- This closes one end of a worm-gear joint in a robot arm and holds one of its two main bearings. One design must serve three joints: 90 a year.
- Datum: the joint's axis and the housing's end face. Depths run into the housing.
- Housing: 96 mm across, bore 82. It has M3 threads on a radius of 44.5, at 55°, 105°, 155°, 205°, 255° and 305° from the worm's side.
- Bearing: 66 mm outside, from depth 0 to 8.
- The bronze wheel, 81 across, begins at depth 8.5.
- A worm up to 31 mm in diameter crosses the bore. Its axis is 50 mm from the joint's axis, at depth 20.
- A 55 mm collar with an O-ring turns in the cover, just outside the bearing.
- Worst load on the bearing: 3.4 kN radially.
- Grease inside, rain and hosing outside.

Both bearings of the joint have to line up, and one of them sits in this cover. So the 81.96 mm register that enters the housing and the 65.98 mm bearing seat are turned in one chucking, from 6061. Between them stands a wall of 8 mm. The load presses on the seat with only 3400 / (66 × 8) = 6.4 MPa.

The register is 8 mm long, like the bearing, and ends 0.5 mm from the wheel. Its corner would run into the largest worm, so it has a 1.5 mm chamfer, which clears the worm by about 0.45 mm.

Outside the bearing the bore narrows to 58 mm and stops the outer ring. It then narrows to 55.1, a smooth land for the O-ring, with a chamfer that lets the ring in unhurt.

A 5 mm flange as wide as the housing takes the six M3 screws. It is screwed down on sealant, since bare metal faces would let water in and grease out. Anodising protects the outside.

The part in build123d (millimetres):

```python
"""Joint cover. z = 0 is at the worm's axis; the housing's end face is at z = -20, and depths run from there toward +z."""

import math
from functools import cache
from typing import NamedTuple
from build123d import *

MOUNT_FLOOR = 11
CROSS_SETBACK = 6  # from the motor's face to the cross screws, whose threads stay 1 clear of its pilot
DOWEL_PLAY = 0.02  # a joint's dowels are tight in its shaft, and slide into the next link


class Gearbox(NamedTuple):
    """Sizes of a worm joint. Its axis is z, the output on +z; the worm lies along y, on +x."""

    module: float
    teeth: int
    worm_d: float
    worm_l: float
    worm_neck: float  # between its thread and its bearings
    face: float
    hub: float  # half the wheel's length
    bearing: tuple
    bore: float
    hollow: float  # the shaft's bore behind its output screws
    land: float  # where the O-rings run
    thread: float
    out: float  # the shaft's face
    drum: float
    barrel: float
    lead_in: float  # the chamfer on the cover's spigot, which clears the worm's tips
    thrust: tuple  # the worm's bearings
    thrust_at: float
    neck: tuple  # from, to, diameter
    tube: tuple  # outside, inside
    plug: float  # what the tube's end is bored to
    key: tuple  # width, height, depth in the shaft, length
    circle: float  # of the output screws
    screw: float
    motor: tuple  # screw circle, screw, shaft, pilot
    coupling: tuple  # diameter, length of a hub, gap between the hubs, key
    backlash: float = 0.35
    key_room: float = 0.3  # over a key's back, in the wheel

    @property
    def centres(self):
        return (self.module * self.teeth + self.worm_d) / 2

    @property
    def back(self):
        return self.hub + self.bearing[2]

    @property
    def top(self):
        return self.back + 5

    @property
    def cavity(self):
        return self.drum - 14

    @property
    def worm_seat(self):
        return self.thrust_at + self.thrust[2]

    @property
    def coupling_at(self):
        return self.worm_seat + 3 + self.coupling[1] + self.coupling[2] / 2

    @property
    def motor_at(self):
        return self.coupling_at + self.coupling[1] + self.coupling[2] / 2 + 1 + MOUNT_FLOOR

    @property
    def cross_at(self):
        return self.motor_at - CROSS_SETBACK

    @property
    def lead_angle(self):
        return math.degrees(math.atan(self.module / self.worm_d))

    @property
    def keyway(self):
        return self.bearing[0] / 2 + self.key[1] - self.key[2] + self.key_room

    @property
    def dowels(self):
        return circle_of(self.circle, 2)

    @property
    def dowel_hole(self):
        """Reamed in the link that the shaft carries."""
        return round(self.screw + 1 + DOWEL_PLAY, 2)

    @property
    def lug(self):
        """Half the width over the neck's pinch lugs, and how far they reach."""
        return 2 * self.screw + 2, self.neck[2] / 2 + 11.5

    @property
    def pinch(self):
        """The pinch screws: along the neck, and behind its axis."""
        return [(self.neck[1] - k * (self.screw + 2), 5 - self.lug[1]) for k in (1, 3)]


LARGE = Gearbox(module=2.5, teeth=30, worm_d=25, worm_l=36, worm_neck=17.5, face=20, hub=12, bearing=(50, 66, 8), bore=24, hollow=32, land=55, thread=45, out=32, drum=96, barrel=72, lead_in=1.5, thrust=(12, 32, 10), thrust_at=28,
                neck=(58, 88, 50), tube=(44, 40), plug=40.5, key=(14, 9, 5.5, 20), circle=42, screw=4, motor=(28, 3, 12, 22), coupling=(30, 14.5, 5, 4))
COVER_ANGLES = (55, 105, 155, 205, 255, 305)
SEAT = -0.02
AXES = {"X": (Plane.YZ, (1, 0, 0)), "Y": (Plane.XZ, (0, 1, 0)), "Z": (Plane.XY, (0, 0, 1))}
CLEAR = {2: 2.4, 3: 3.4, 4: 4.5, 5: 5.5, 6: 6.6, 8: 9}
HERE = Location()


def polar(r, angle):
    return r * math.cos(math.radians(angle)), r * math.sin(math.radians(angle))


def circle_of(d, count, start=0, at=(0, 0)):
    return [(at[0] + x, at[1] + y) for x, y in (polar(d / 2, start + k * 360 / count) for k in range(count))]


def discs(d, centres=((0, 0),)):
    with BuildSketch(mode=Mode.PRIVATE) as sketch:
        with Locations(*centres):
            Circle(d / 2)
    return sketch.sketch


def outline(points):
    """A polygon; a third number at a corner is its radius."""
    corners = [tuple(p[:2]) for p in points]
    if sum(a[0] * b[1] - b[0] * a[1] for a, b in zip(corners, corners[1:] + corners[:1])) < 0:
        corners.reverse()
    with BuildSketch(mode=Mode.PRIVATE) as sketch:
        Polygon(*corners, align=None)
        for x, y, r in (p for p in points if len(p) > 2 and p[2]):
            fillet(sketch.vertices().sort_by_distance((x, y, 0))[0], r)
    return sketch.sketch


def pad(sketch, a, b, axis="Z", mode=Mode.ADD, on=HERE):
    """Extrudes from a to b along an axis. Sketches lie in (y, z) for X, (x, z) for Y and (x, y) for Z."""
    plane, way = AXES[axis]
    extrude(on * Pos(Vector(way) * a) * plane.location * sketch, b - a, dir=(on * Pos(way)).position - on.position, mode=mode)


def cut(sketch, a, b, axis="Z", on=HERE):
    pad(sketch, a, b, axis, Mode.SUBTRACT, on)


def turned(profile, on=HERE, mode=Mode.ADD):
    """Revolves (diameter, z) points about z."""
    revolve(on * Plane.XZ.location * outline([(p[0] / 2, *p[1:]) for p in profile]), Axis(on.position, Plane(on).z_dir), mode=mode)


def drilled(d, centres, a, b, axis="Z", on=HERE):
    cut(discs(d, centres), a, b, axis, on)


def cover_profile(size):
    top, back, hub, seat = -size.top, -size.back, -size.hub, size.bearing[1] + SEAT
    return [(size.land + 1.1, top), (size.drum - 1, top), (size.drum, top + 0.5), (size.drum, back), (size.cavity - 0.04, back), (size.cavity - 0.04, hub - size.lead_in), (size.cavity - 2 * size.lead_in, hub), (seat + 1, hub), (seat, hub - 0.5),
            (seat, back), (size.land + 3, back), (size.land + 3, back - 0.5), (size.land + 0.1, back - 0.5), (size.land + 0.1, top + 0.8)]


def joint_cover(size):
    with BuildPart() as cover:
        turned(cover_profile(size))
        drilled(CLEAR[3], [polar(size.drum / 2 - 3.5, a) for a in COVER_ANGLES], -size.top, -size.back)
    return cover.part


@cache
def make_joint_cover():
    return joint_cover(LARGE)


result = make_joint_cover()
```
